A profile guide rail, 34 mm wide, needs a straight, level seat on top of a welded box beam that is 120 mm wide and bowed by up to 2 mm after welding. This piece fills 2,240 mm of the beam's length, end to end with a neighbour on one side only, and puts the rail's underside 24 mm above the beam. The rail has M8 screws every 80 mm, the first 40 mm from the end of that space, which reach 13 mm below its underside. M6 eccentric screws with 12 mm heads push it sideways at screw stations 1, 4, 5, 8, 9 and so on to 28; they reach 10 mm down. Each runner block brings up to 10 kN. The beam below must stay sealed. 400 a year.

A bowed beam cannot seat a rail, so the bar goes on with metal to spare and is machined once the frame is welded and stress relieved. It is bright S235 flat, 80 x 28 mm, sawn to 2,238 mm so that 1 mm stays free at each end.

A seat 48 mm wide and 4 mm deep is milled and ground into it. The depth is twice the expected bow, and it leaves the rail 24 mm above the beam. One side of the seat, 17 mm from the rail's centreline, is the shoulder that makes the rail straight. The other side stands 31 mm out, which gives the eccentric heads room to turn.

There are 28 M8 threads, 16 mm deep for screws that reach 13. Fourteen M6 threads, 12 mm deep, take the eccentrics 23.5 mm off the centreline. All are blind: the deepest drill point ends about 3.5 mm above a straight beam, and still 1.5 mm above one that bows up by the full 2 mm, so the tube stays shut.

The part in CadQuery (millimetres):

```python
"""End rail pad. x = 0 is the middle of its length, y = 0 the rail's centreline, z = 0 the top of the beam."""

import cadquery as cq

SPLICE_X = -270
PAD_GAP = 1
RAIL_PAD_W = 80
RAIL_PAD_T = 24
RAIL_W = 34
RAIL_PITCH = 80
RAIL_LONG, RAIL_SHORT = 3200, 1920  # two long lengths and a short one make up a rail
RAIL_X = RAIL_LONG + RAIL_SHORT / 2
RAIL_HOLES = [-RAIL_X + RAIL_PITCH * (k + 0.5) for k in range(round(2 * RAIL_X / RAIL_PITCH))]
RAIL_TAP_L, RAIL_DRILL_L = 16, 18.5
SEAT_DEPTH, RAIL_SEAT = 4, (-31, RAIL_W / 2)
ECCENTRIC_D = 12
ECCENTRIC_AT = (0.9, 0.5)
ECCENTRIC_TAP_L = 12
ECCENTRIC_DRILL_L = 15
ECCENTRIC_Y = -(RAIL_W + ECCENTRIC_D) / 2 - ECCENTRIC_AT[1]
RAIL_CLAMPS = [x for k, x in enumerate(RAIL_HOLES) if k % 4 in (0, 3)]
END_RAIL_PAD = 28 * RAIL_PITCH


def pad_row(start, end, outer):
    """The pads under one rail. The bed's two sections meet at SPLICE_X: first the inner pad of each, then the outer ones."""
    return [((a + b) / 2, b - a) for a, b in ((SPLICE_X, end - outer), (start + outer, SPLICE_X), (end - outer, end), (start, start + outer))]


RAIL_PADS = pad_row(-RAIL_X, RAIL_X, END_RAIL_PAD)


def tapped_holes(points, d, tap_l, drill_d, drill_l):
    """They end in the drill's point."""
    hole = (
        cq.Workplane("XZ")
        .polyline([
            (0, 0),
            (d / 2, 0),
            (d / 2, -tap_l),
            (drill_d / 2, -tap_l),
            (drill_d / 2, -drill_l),
            (0, -drill_l - 0.3 * drill_d),
        ])
        .close()
        .revolve(360, (0, 0), (0, 1))
        .val()
    )
    return (
        cq.Workplane("XY", origin=(0, 0, RAIL_PAD_T))
        .pushPoints(points)
        .eachpoint(lambda loc: hole.moved(loc), useLocalCoordinates=True)
    )


def within(section, xs):
    centre, length = section
    return [x - centre for x in xs if abs(x - centre) < length / 2]


def seated_bar(pad, width, t, seat):
    centre, length = pad
    bar = cq.Workplane("XY").box(length - 2 * PAD_GAP, width, t + SEAT_DEPTH, centered=(True, True, False))
    recess = (
        cq.Workplane("XY", origin=(0, (seat[0] + seat[1]) / 2, t))
        .box(length, seat[1] - seat[0], SEAT_DEPTH, centered=(True, True, False))
    )
    return bar.cut(recess)


pad = RAIL_PADS[2]

screws, clamps = [(x, 0) for x in within(pad, RAIL_HOLES)], [(x, ECCENTRIC_Y) for x in within(pad, RAIL_CLAMPS)]
result = (
    seated_bar(pad, RAIL_PAD_W, RAIL_PAD_T, RAIL_SEAT)
    .cut(tapped_holes(screws, 8, RAIL_TAP_L, 6.8, RAIL_DRILL_L))
    .cut(tapped_holes(clamps, 6, ECCENTRIC_TAP_L, 5, ECCENTRIC_DRILL_L))
)
```
